Design the driving gear that turns a surgical needle.

- It sits on a 3 mm gearhead shaft with a flat 1.25 mm from its axis. The shaft's end is the datum, and the flat runs 6.4 mm up from it.
- It drives, at 1:1, a gear of 25 teeth, module 0.5, 20°, whose axis is 12.5 mm away. That gear's teeth lie 0 to 2 mm above the datum.
- Torque: 50 mN m, with peaks of 70, at 10 rpm, both ways.
- The only way in for a key once it is mounted is a 4.5 mm hole in the side, centred 3.4 mm above the datum.
- Room: a chamber 14 mm across, from 0.4 mm below the datum to 5.8 mm above.
- Five a year; the chamber is closed and hardly ever opened.

The ratio and distance give 25 teeth of module 0.5, 13.5 mm over the tips, which leaves 0.25 mm to the chamber wall. The teeth are 2 mm wide. At the peak the tooth force is 70 / 6.25 = 11.2 N, and the root stress about 11.2 / (2 × 0.5 × 0.34) = 33 MPa. Stainless 303 takes that easily and needs no coating in a chamber that stays shut.

Each tooth is thinned by 0.03 mm, so a mate cut the same way runs with 0.06 mm of backlash.

A hub 10 mm across rises 2.8 mm above the teeth, to 4.8 mm in all. Its M1.6 set screw sits at 3.4 mm, in line with the key's hole, and presses on the shaft's flat. The 3.5 mm wall takes a 3 mm screw that ends below the surface. The blank is turned with its bore, then hobbed and tapped.

The model, in CadQuery:

```python
"""Rotation pinion."""

import math
import cadquery as cq

EDGE = 0.3
GEARHEAD_SHAFT = (3, 9.4)
MODULE, BACKLASH = 0.5, 0.06
TURN_TEETH = 25
TURN_GEAR_T = 2
TURN_HUB = (10, 2.8)
TURN_SCREW = 3.4


def polar(radius, angle):
    return (radius * math.cos(math.radians(angle)), radius * math.sin(math.radians(angle)))


def gear_outline(teeth):
    """Involute teeth of 20 degrees, one of them on +x."""
    pitch = MODULE * teeth / 2
    base, root, tip = pitch * math.cos(math.radians(20)), pitch - 1.25 * MODULE, pitch + MODULE
    involute = lambda r: math.degrees(math.sqrt(max((r / base) ** 2 - 1, 0)) - math.acos(min(base / r, 1)))
    half = lambda r: math.degrees((math.pi * MODULE - BACKLASH) / (4 * pitch)) + involute(pitch) - involute(r)
    outline = cq.Workplane("XY").moveTo(*polar(root, -half(root)))
    for k in range(teeth):
        middle = 360 * k / teeth
        rise, fall = ([polar(r, middle + side * half(r)) for r in (root, pitch, tip)] for side in (-1, 1))
        outline = (
            outline.threePointArc(rise[1], rise[2])
            .threePointArc(polar(tip, middle), fall[2])
            .threePointArc(fall[1], fall[0])
            .threePointArc(polar(root, middle + 180 / teeth), polar(root, middle + 360 / teeth - half(root)))
        )
    return outline.close()


PINION = dict(teeth=TURN_TEETH, width=TURN_GEAR_T, hub=TURN_HUB, bore=GEARHEAD_SHAFT[0], screw=1.6, screw_h=TURN_SCREW)


def spur_gear(teeth, width, hub, bore, screw, screw_h):
    """Teeth on z = 0 to width, the hub above them, a set screw on +x."""
    boss = cq.Workplane("XY").circle(hub[0] / 2).extrude(width + hub[1]).faces(">Z").edges().chamfer(EDGE)
    screw_hole = cq.Workplane("YZ", origin=(0, 0, screw_h)).circle(screw / 2).extrude(hub[0] / 2)
    return (
        gear_outline(teeth)
        .extrude(width)
        .union(boss)
        .cut(cq.Workplane("XY").circle(bore / 2).extrude(width + hub[1]))
        .cut(screw_hole)
    )


result = spur_gear(**PINION)
```
